This piece covers and cools the motor driver board at the rear of a small actuator, inside a robot arm's 70 mm bore. Take the board's outer face as zero and its centre as origin: the board and the brake behind it are 52 mm across, three M2.5 screws on a 44 mm circle at 30°, 150° and 270° hold the stack, the power transistors lie in a band 37 × 6 mm centred at y = −9 and need a cooling face 1.8 mm off the board for their soft pad, and other components need 3 mm of room. A cable socket 18.65 mm wide, with a plug boot of 19 mm, leaves toward +y and stands 7.4 mm off the board, while the heads of the motor's end screws, on a 58 mm circle, begin 14.6 mm behind the zero face; 12 are needed a year.

Heat has to leave the transistors through this cover, so it is solid 6061, turned outside, hollowed in soft jaws and then milled. Anodising helps it to radiate.

The end is pocketed 3.4 mm deep to a 1.5 mm floor, which clears the components. A 6 mm wide land is left standing across it at y = −9, 1.8 mm from the board, to press on the pad. Three bosses reach the board round the screws, so the same screws clamp lid, board and brake.

The skirt is 55.5 mm outside and 52.6 mm inside, which leaves 0.3 mm round the board. It ends 14.1 mm behind the board's face, 0.5 mm short of the motor's screw heads. A 23 mm notch through the end lets the plug in with 2 mm on each side.

The part in CadQuery (millimetres):

```python
"""Driver lid. Covers and cools a small drive's board, whose screws hold it. The board's outer face lies at z = -25.6, and the motor toward +z."""

import math
import cadquery as cq

CLEAR = {2.5: 2.9, 3: 3.4, 4: 4.5, 5: 5.5, 6: 6.6, 8: 9}
LEAD_IN = 0.5
BOARD_Z = -24
BOARD_T = 1.6
BRAKE_PCD = 44
BRIDGE_Y = -9
LAND_Z, GAP_PAD = -27.4, (37, 6, 1)  # cooling land over the power transistors, and the pad between them
CAP_D = 65
CAP_WALL = 1.5
LID_D, LID_BORE, LID_END = 55.5, 52.6, -30.5  # over the small drives' boards
PORT_W = 23
PORT_Y = 10
RING_Z = -11.5


def room(floor, top, d, land):
    """A pocket for the board's parts, clear of the bosses that bear on the board round its screws, and of the cooling land."""
    r = d / 2 - 0.15
    pocket = cq.Workplane("XY", origin=(0, 0, floor)).circle(r).extrude(top - floor)
    bosses = (
        cq.Workplane("XY", origin=(0, 0, floor))
        .polarArray(BRAKE_PCD, 30, 360, 3)
        .slot2D(BRAKE_PCD + 6, 6)
        .extrude(top - floor)
    )
    pocket = pocket.cut(bosses)
    if land:
        pocket = pocket.cut(
            cq.Workplane("XY", origin=(0, BRIDGE_Y, floor)).rect(d, GAP_PAD[1]).extrude(top - floor)
        )
    return (
        pocket.edges("|Z")
        .filter(lambda e: math.hypot(e.Center().x, e.Center().y) > d / 2 - 1 and abs(e.Center().y) > 1)
        .fillet(3.2)
    )


def driver_lid_blank():
    board = BOARD_Z - BOARD_T
    return (
        cq.Workplane("XZ")
        .polyline([
            (0, LID_END),
            (LID_D / 2 - LEAD_IN, LID_END),
            (LID_D / 2, LID_END + LEAD_IN),
            (LID_D / 2, RING_Z),
            (LID_BORE / 2 + 0.3, RING_Z),
            (LID_BORE / 2, RING_Z - 0.3),
            (LID_BORE / 2, board),
            (0, board),
        ])
        .close()
        .revolve(360, (0, 0, 0), (0, 1, 0))
    )


# the notch for the plug
port = (
    cq.Workplane("XY", origin=(0, (PORT_Y + CAP_D) / 2, LID_END))
    .rect(PORT_W, CAP_D - PORT_Y)
    .extrude(BOARD_Z - BOARD_T - LID_END)
    .edges("|Z and <Y")
    .fillet(3.2)
)

screw_holes = (
    cq.Workplane("XY", origin=(0, 0, LID_END))
    .polarArray(BRAKE_PCD / 2, 30, 360, 3)
    .circle(CLEAR[2.5] / 2)
    .extrude(BOARD_Z - LID_END)
)

result = (
    driver_lid_blank()
    .cut(room(LID_END + CAP_WALL, LAND_Z, LID_BORE, True))
    .cut(room(LAND_Z, BOARD_Z - BOARD_T, LID_BORE, False))
    .cut(port)
    .cut(screw_holes)
)
```
